- Stops a crop sprayer's nozzle from dripping when the pump stops. It must seal at rest and open at roughly 0.5 bar.
- It lies on the flat face of the nozzle body. That face has an outer rim, 14.6 mm inside and 18 mm outside, and a central lip 8.4 mm across round the outlet hole. Liquid arrives in the ring between them.
- A screwed cap, 18.5 mm inside, clamps the edge with a ledge that begins 13.2 mm across. Hand tight, it leaves 0.85 mm over the rim.
- A spring presses the middle on to the lip with 6 N through a 10 mm pad.
- Working pressure is up to 5 bar.
- It meets pesticides, their solvents and liquid fertiliser, and users replace it in the field.
- Yearly need: 4,000, plus spares.

The simplest shape that seals both lip and rim is a plain flat disc. It has no right or wrong side, which helps when it is changed in the field.

At 18 mm across it covers the whole rim and drops into the 18.5 mm cap without catching the thread. A thickness of 1 mm is squeezed by 15% in the 0.85 mm gap, enough to seal the edge.

The opening pressure follows from the part of the liquid's push that reaches the pad before the lip opens. The cap's ledge holds the disc down from 13.2 mm outward, and the ledge and the 10 mm pad each carry about half of the span between them. The pad therefore feels the ring from the lip out to about 11.6 mm: π/4 × (11.6² - 8.4²) = 50 mm². Against 6 N that gives 1.2 bar, more than twice the 0.5 bar wanted. The disc can stay as it is, but before the valve is made the spring must be changed to one that presses with about 2.5 N: 2.5 N / 50 mm² = 0.5 bar.

FKM costs more than nitrile or EPDM, but it stands up to the oils and many of the solvents in pesticide mixes, and each disc uses very little of it. Flat discs are cut from strip with a steel-rule die, so no rubber mould is needed.

CAD program (build123d, mm):

```python
"""Diaphragm."""

from math import radians, tan
from build123d import *

DIAPHRAGM_D = 18
DIAPHRAGM_T = 1
UP = (0, 0, 1)


def outline(points, rounds=0, plane=Plane.XY):
    """A polygon with rounded corners."""
    rounds = rounds if isinstance(rounds, list) else [rounds] * len(points)
    turning = sum(a[0] * b[1] - b[0] * a[1] for a, b in zip(points, points[1:] + points[:1]))
    with BuildSketch(plane) as sketch:
        Polygon(*(points if turning > 0 else points[::-1]), align=None)
        for corner, radius in zip(points, rounds):
            if radius:
                fillet(sketch.vertices().sort_by_distance((*corner, 0))[0], radius)
    return sketch.sketch


def turned(profile, axis=Plane.XY, mode=Mode.ADD):
    """Revolves (radius, height) points about the plane's normal."""
    section = Plane(axis.origin, x_dir=axis.x_dir, z_dir=-axis.y_dir)
    revolve(outline(profile, plane=section), Axis(axis.origin, axis.z_dir), mode=mode)


def post(d, at, along, length, taper=0, mode=Mode.ADD):
    """A round boss that starts at a point."""
    turned([(0, 0), (d / 2, 0), (d / 2 - length * tan(radians(taper)), length), (0, length)], Plane(at, z_dir=along), mode)


with BuildPart() as part:
    post(DIAPHRAGM_D, (0, 0, 0), UP, DIAPHRAGM_T)

result = part.part
```
